This block ends the swing of a welding robot's turret both ways: a dog on the turret, 160 to 194 mm from the turning axis and 236 to 262 mm above the floor, strikes one of two bought pads (75 × 50 × 15 mm, two M6 screws 32 mm apart) on the block's side faces, 24 mm apart, centred 204 mm from the axis and 235 mm up. The cast base offers a slot 24.1 mm wide, 157 to 215 mm from the axis, with its floor 156 mm and mouth 190 mm up, and an M6 thread 245 mm from the axis in a seat 188 mm up; turret parts pass overhead at 262 mm. It takes 9 kN repeatedly and, once, an overrun of 810 J, of which a pad absorbs 70 J, and may then be replaced; 300 a year.

No pad here can take 810 J, so the block itself must bend without breaking. That calls for soft S235, milled from flat bar and left unhardened.

A leg 40 × 24 mm stands in the slot. The dog hits about 58 mm above the slot's mouth, so 9 kN gives 9,000 × 58 / 3,840 mm³ = 136 MPa, and the leg springs back. In an overrun it yields. With about 320 MPa in the yielding steel it resists with 5,760 mm³ × 320 = 1.84 kN m, so 740 J bends it 0.4 rad, or 23°; that is to be tested.

The head is 50 mm high, as the pads are, and ends at 260 mm, 2 mm under the turret. Its two M6 threads go right through and serve both pads. A tail reaches back to the seat, where one counterbored M6 screw holds the block down; the slot takes the blow. The inner corners have 9 mm radii.

The part in build123d (millimetres):

```python
"""J1 stop block, drawn lying on its side: y is the height above the floor, and z runs from one side face to the other.
The turning axis is at x = 0, and the block lies on the negative side of it."""

import math
from typing import NamedTuple
from build123d import *

Y = Vector(0, 1, 0)
Z = Vector(0, 0, 1)
PITCH = {3: 0.5, 4: 0.7, 5: 0.8, 6: 1, 8: 1.25, 10: 1.5, 12: 1.75}
TAP_DRILL = {3: 2.5, 4: 3.3, 5: 4.2, 6: 5, 8: 6.8, 10: 8.5, 12: 10.2}
CLEARANCE = {3: 3.4, 4: 4.5, 5: 5.5, 6: 6.6, 8: 9, 10: 11, 12: 13.5}
HEAD_ROOM = {3: 6.5, 4: 7.6, 5: 10, 6: 11, 8: 15, 10: 18, 12: 20}
POINT = 0.5 / math.tan(math.radians(70))  # length of a 140 degree drill point, in diameters
LEAD_IN = 0.8


def across(way, level):
    """The plane square to an axis; its sketch coordinates are the other two axes in their order."""
    return Plane.YZ.offset(level) if way.X else Plane.XZ.offset(-level) if way.Y else Plane.XY.offset(level)


def spots(way, level, points):
    return [across(way, level).from_local_coords(p) for p in points]


def outline(points, r=0):
    """A polygon with round corners; a third number gives a corner its own radius."""
    flat = [Vector(p[:2]) for p in points]
    turns = []
    for a, b, c, p in zip(flat[-1:] + flat, flat, flat[1:] + flat[:1], points):
        back, on, radius = (a - b).normalized(), (c - b).normalized(), p[2] if len(p) > 2 else r
        half = math.radians(back.get_angle(on)) / 2
        run = radius / math.tan(half)
        turns.append((b + back * run, b + (back + on).normalized() * radius * (1 / math.sin(half) - 1), b + on * run) if run > 1e-3 else (b,))
    edges = [Edge.make_three_point_arc(*turn) for turn in turns if len(turn) > 1]
    edges += [Edge.make_line(a[-1], b[0]) for a, b in zip(turns, turns[1:] + turns[:1]) if (a[-1] - b[0]).length > 1e-4]
    with BuildSketch() as sketch:
        add(Face(Wire(edges)))
    return sketch.face()


class Holes(NamedTuple):
    """Holes of one size. way points out of the face; above is how far over that face the tool still cuts."""

    kind: str  # drill, tap, ream, pin (reamed to its floor in a jig), sink (flat drill), bore (milled), seat (finish bored, with a lead-in)
    way: Vector
    at: list
    d: float
    depth: float
    above: float = 0

    @property
    def pilot(self):
        """Diameter and depth of the drill that goes ahead."""
        if self.kind == "tap":
            return TAP_DRILL[self.d], self.depth + 2 * PITCH[self.d]
        return (round(self.d - 0.2, 1), self.depth + (self.kind == "ream")) if self.kind in ("ream", "pin") else (self.d, self.depth)

    def profile(self):
        r, (d, deep) = self.d / 2, self.pilot
        mouth = [(r, self.above)]
        if self.kind == "seat":
            mouth = [(r, -LEAD_IN), (r + LEAD_IN, 0)]
        if self.kind in ("pin", "sink", "bore", "seat"):
            return [(0, -self.depth), (r, -self.depth), *mouth, (0, mouth[-1][1])]
        step = [(d / 2, -self.depth), (r, -self.depth)] if d < self.d else []
        return [(0, -deep - POINT * d), (d / 2, -deep), *step, *mouth, (0, self.above)]


def holes(kind, way, level, at, d, depth, above=0):
    return Holes(kind, way, spots(way, level, at), d, depth, above)


def tapped(way, level, at, d, engaged):
    return holes("tap", way, level, at, d, engaged + 2 * PITCH[d], 0.5)


def passing(way, level, at, d, thick, sunk=0):
    """Clearance holes for screws of size d, counterbored by sunk."""
    return [*([holes("sink", way, level, at, HEAD_ROOM[d], sunk, 1)] if sunk else []), holes("drill", way, level, at, CLEARANCE[d], thick + 0.5, 0.5)]


def machine(features):
    """Cuts bores and holes from the part that is being built."""
    tools = [(h, revolve(Plane.XZ * outline(h.profile()), Axis.Z, mode=Mode.PRIVATE).solid()) for h in features]
    if tools:
        add([Location(Plane(p, z_dir=h.way)) * tool for h, tool in tools for p in h.at], mode=Mode.SUBTRACT)


STOP_FACE = 12
STOP_TOP = 260
STOP_LEG, STOP_FLOOR = (-206, -166), 156  # the ends of its leg, and the floor of the slot that this stands in
STOP_SCREW, STOP_SEAT = (-245, 0), 188  # one screw holds the block's tail down


def shifted(points, by):
    return [(u + by[0], v + by[1]) for u, v in points]


STOP_PAD = (75, 50, 15)
STOP_PAD_AT = (-204, 235)
STOP_PAD_HOLES = [(-16, 0), (16, 0)]
STOP_TAIL, STOP_NOTCH = (STOP_SCREW[0] - 11, STOP_SCREW[0] + 11), STOP_TOP - STOP_PAD[1]
J1_STOP = [*((x, STOP_SEAT) for x in STOP_TAIL), (STOP_TAIL[1], STOP_NOTCH, 9), (STOP_LEG[0], STOP_NOTCH, 9), *((x, STOP_FLOOR + 1) for x in STOP_LEG), (STOP_LEG[1], STOP_TOP), (STOP_TAIL[0], STOP_TOP)]
J1_STOP_THICK, J1_STOP_SUNK = 2 * STOP_FACE, 7
J1_STOP_CUTS = [tapped(Z, J1_STOP_THICK, shifted(STOP_PAD_HOLES, STOP_PAD_AT), 6, J1_STOP_THICK), *passing(Y, STOP_TOP, [(STOP_SCREW[0], STOP_FACE)], 6, STOP_TOP - STOP_SEAT, J1_STOP_SUNK)]
sketch = outline(J1_STOP, 3)
thick = J1_STOP_THICK
features = J1_STOP_CUTS

with BuildPart() as part:
    extrude(sketch, amount=thick, dir=Z)
    machine(features)

result = part.part
```
